We need the head of a surveillance tripod, 25 a year, for outdoor use. Datum: top face and vertical centre line.

- The 44 kg sensor unit stands on top. Its base has a 100 mm socket, 9 mm deep, six M10 threads on a 190 circle, 22° either side of each leg, and a hole for an M16 lock screw at radius 93, 189°.
- Legs point to -90°, 30° and 150°. Each hinges on two M10 screws, on an axis 130 mm out and 43 mm down, with thrust washers at 86 mm either side of the leg's centre plane. Legs stand at 30° and fold to 3°. A leg's cross-piece passes 27 mm from the hinge axis, measured down the leg.
- A 120 mm centre tube ends 15 mm below the top.
- Two vials, 14 × 48, must be readable from the side.

The pan drive twists the top with up to 300 N m.

Twenty-five a year doesn't pay for a casting pattern, so the crown is milled from 6061-T6 plate and hollowed from below. The top skin is 9 mm and the lugs' side walls are 6 mm.

Metal stays where threads need it. Blocks 28 mm deep take the hinge screws, and a boss takes the M16. The M10 base screws come up through the skin from inside the hollow.

A 99.9 mm spigot, 8 mm high with a 2 mm lead-in, holds the unit in place until its screws are in. The centre tube is bonded in a 120.3 mm bore, 41 mm deep.

The crown is 56 mm deep. Its lower outer corner, 28 mm out and 13 mm below the hinge, reaches 28 × 0.5 + 13 × 0.87 = 25.3 mm down a standing leg, which clears the cross-piece. Two side windows, 50 × 17, show the vials.

The model, in CadQuery:

```python
"""Crown. Three hinge lugs round a socket for the centre tube, hollowed from below; the spigot for the unit stands on top."""

import math
import cadquery as cq

LEAD_IN = 0.5  # chamfer on the mouths of seats
PITCH = {2.5: 0.45, 3: 0.5, 4: 0.7, 5: 0.8, 6: 1, 8: 1.25, 10: 1.5, 12: 1.75, 16: 2}
CLEARANCE = {2.5: 2.9, 3: 3.4, 4: 4.5, 5: 5.5, 6: 6.6, 8: 9, 10: 11, 16: 17.5}


def polar(radius, angle):
    return radius * math.cos(math.radians(angle)), radius * math.sin(math.radians(angle))


LEGS = (0, 120, 240)  # turns about z; the first leg points to -y
CROWN_T, CROWN_BAND, CROWN_SKIN, CROWN_WALL, CROWN_EDGE = 56, 42, 9, 6, 4
LUG_R, LUG_W, LUG_BLEND = 160, 172, 75
HINGE_R, HINGE_DROP = 130, 43
VIAL_Z = -22
VIAL_WINDOW = (50, 17, 16)
VIAL_LUGS = LEGS[:2]  # two vials level it both ways
GLUE_GAP = 0.3
POST_D = 120
POST_SEAT = 15
BASE_SCREWS = [polar(95, leg - 90 + side * 22) for leg in LEGS for side in (-1, 1)]  # M10 on a 190 circle
SPIGOT_D, SPIGOT_L, SPIGOT_WALL, SPIGOT_LEAD, SPIGOT_WEB = 100, 8, 3, 2, 4  # on the crown; it enters the socket in the unit's base, and keeps the unit in place until the screws are in
LOCK_SCREW = polar(93, 189)
WIDE_FIT = 0.1


def about_z(body, angle):
    return body.rotate((0, 0, 0), (0, 0, 1), angle)


def turned(corners, angle):
    """Corners (x, y, radius) turned about z."""
    c, s = polar(1, angle)
    return [(x * c - y * s, x * s + y * c, r) for x, y, r in corners]


def prism(corners, z, height):
    """A block from z up (or down) through corners (x, y, radius)."""
    body = cq.Workplane("XY", origin=(0, 0, z)).polyline([(x, y) for x, y, r in corners]).close().extrude(height)
    for radius in sorted({r for x, y, r in corners}):
        edges = [
            body.edges(cq.selectors.NearestToPointSelector((x, y, z + height / 2))).val()
            for x, y, r in corners
            if r == radius
        ]
        body = body.newObject(edges).fillet(radius)
    return body


def tapped(plane, origin, d, depth):
    """A blind thread has three pitches of tap drill under it."""
    mouth = cq.Workplane(plane, origin=origin)
    thread = mouth.circle(d / 2).extrude(-depth)
    drill = mouth.circle((d - PITCH[d]) / 2).extrude(-(depth + 3 * PITCH[d]))
    return thread.union(drill)


def crown_outline(reach):
    half = LUG_W / 2
    root = half / math.tan(math.radians(60))
    lug = [(-half, -reach, 6), (half, -reach, 6), (half, -root, LUG_BLEND)]
    return [corner for leg in LEGS for corner in turned(lug, leg)]


def room_outline():
    """Inside the walls, clear of the hinge bosses and the vial lugs."""
    half, end = LUG_W / 2 - CROWN_WALL, CROWN_WALL - (LUG_R - 2)
    root = half / math.tan(math.radians(60))
    boss, vial = 16 - HINGE_R, 21 - LUG_R
    corners = []
    for leg in LEGS:
        right = [(58, end, 6.5), (58, boss, 4), (half, boss, 6.5)]
        if leg in VIAL_LUGS:
            right = [(30, vial, 4), (30, end, 6.5)] + right
        left = [(-x, y, r) for x, y, r in reversed(right)]
        corners += turned(left + right + [(half, -root, LUG_BLEND + CROWN_WALL)], leg)
    return corners


SPIGOT_R, SPIGOT_BORE = (SPIGOT_D - WIDE_FIT) / 2, SPIGOT_D - 2 * SPIGOT_WALL
SPIGOT = [(SPIGOT_BORE / 2, 0), (SPIGOT_R, 0), (SPIGOT_R, SPIGOT_L - SPIGOT_LEAD), (SPIGOT_R - SPIGOT_LEAD, SPIGOT_L), (SPIGOT_BORE / 2, SPIGOT_L)]

SEAT_R = (POST_D + GLUE_GAP) / 2
SOCKET = [
    (0, -CROWN_T),
    (SEAT_R + LEAD_IN, -CROWN_T),
    (SEAT_R, LEAD_IN - CROWN_T),
    (SEAT_R, -POST_SEAT),
    (POST_D / 2 - 4, -POST_SEAT),
    (POST_D / 2 - 4, -SPIGOT_WEB),
    (SPIGOT_BORE / 2, -SPIGOT_WEB),
    (SPIGOT_BORE / 2, 0),
    (0, 0),
]

# the room under the skin, round the lock boss and the wall of the socket
room_h = CROWN_T - CROWN_SKIN
floor = (0, 0, -CROWN_T)
lock_boss = cq.Workplane("XY", origin=floor).center(27.5, 0).slot2D(85, 30).extrude(room_h)
lock_boss = about_z(lock_boss, 220).translate((*LOCK_SCREW, 0))
room = prism(room_outline(), -CROWN_T, room_h).cut(lock_boss)
boss_corners = [
    room.edges(cq.selectors.NearestToPointSelector((x, y, -CROWN_T + room_h / 2))).val()
    for x, y in ((-99.3, -40.4), (-123.2, -21.2))  # where the lock boss meets the outer wall
]
room = room.newObject(boss_corners).fillet(6.5)
room = room.cut(cq.Workplane("XY", origin=floor).circle(POST_D / 2 + 5).extrude(room_h))

window = (
    cq.Workplane("XZ", origin=(0, -LUG_R, VIAL_Z))
    .rect(VIAL_WINDOW[0], VIAL_WINDOW[1])
    .extrude(-VIAL_WINDOW[2])
    .edges("|Y")
    .fillet(3.5)
)

crown = prism(crown_outline(LUG_R), 0, -CROWN_BAND).faces(">Z").edges().fillet(CROWN_EDGE)
crown = crown.union(prism(crown_outline(LUG_R - 2), -CROWN_BAND, CROWN_BAND - CROWN_T))
crown = crown.cut(room)
crown = crown.cut(cq.Workplane("XZ").polyline(SOCKET).close().revolve(360, (0, 0, 0), (0, 1, 0)))
crown = crown.union(cq.Workplane("XZ").polyline(SPIGOT).close().revolve(360, (0, 0, 0), (0, 1, 0)))
crown = crown.cut(cq.Workplane("XY").pushPoints(BASE_SCREWS).circle(CLEARANCE[10] / 2).extrude(-CROWN_SKIN))
crown = crown.cut(tapped("XY", (*LOCK_SCREW, 0), 16, 25))
for lug in VIAL_LUGS:
    crown = crown.cut(about_z(window, lug))
for plane, x in (("YZ", LUG_W / 2), ("ZY", -LUG_W / 2)):
    hinge_screw = tapped(plane, (x, -HINGE_R, -HINGE_DROP), 10, 20)
    for leg in LEGS:
        crown = crown.cut(about_z(hinge_screw, leg))

result = crown
```
